- At the top of a lift mast, two steel cheeks 4 mm thick enclose a rope sheave. Their upper rear corners are free. This part holds them apart there and bars the opening between them.
- The cheeks' inner faces are 98 mm apart.
- An M8 bolt runs through both cheeks and this part. Its lock nut pulls with about 5 kN.
- The bolt's axis is 13 mm below the cheeks' top edges and 16 mm in from their rear edges; the part should stay within both.
- The sheave's rim comes no nearer to the axis than 15 mm.
- Rain and site dust; 150 a year.

This is a strut in compression with a bolt through it, so I saw it from S235 tube and powder coat it.

The tube is sawn to 97.5 mm before it is coated, 0.5 mm less than the gap between the cheeks. At the full 98 mm, some 0.08 mm of powder on each end of the tube and on each cheek would make it about 0.3 mm too tight to go in. The shorter length leaves 0.2 mm of play, so tightening the nut clamps the cheeks on the tube's ends and bends each inward by only 0.1 mm. A 9 mm bore clears the M8 bolt. The outside is 14 mm, which leaves a ring of about 90 mm² at each end. A 5 kN clamp presses on it with 55 MPa, well under the yield of 235.

At 7 mm radius the tube lies inside the cheeks' top and rear edges, and keeps at least 8 mm from the sheave's rim. That is more than enough for a bar that doesn't have to guide the rope.

CAD program (FreeCAD, mm):

```python
"""Guard tube."""

import FreeCAD as App
import Part
from FreeCAD import Vector

Z = Vector(0, 0, 1)
BOX_T = 4
CHEEK_Y = 51
COAT_ROOM = 0.5  # powder on the tube's ends and on both cheeks takes 0.3 of it


def rod(d, start, way, length):
    return Part.makeCylinder(d / 2, length, start, way)


def make_guard_tube():
    length = 2 * CHEEK_Y - BOX_T - COAT_ROOM
    tube = rod(14, Vector(0, 0, -length / 2), Z, length)
    bore = rod(9, Vector(0, 0, -CHEEK_Y), Z, 2 * CHEEK_Y)
    return tube.cut(bore)


result = make_guard_tube()
Part.show(result)
```
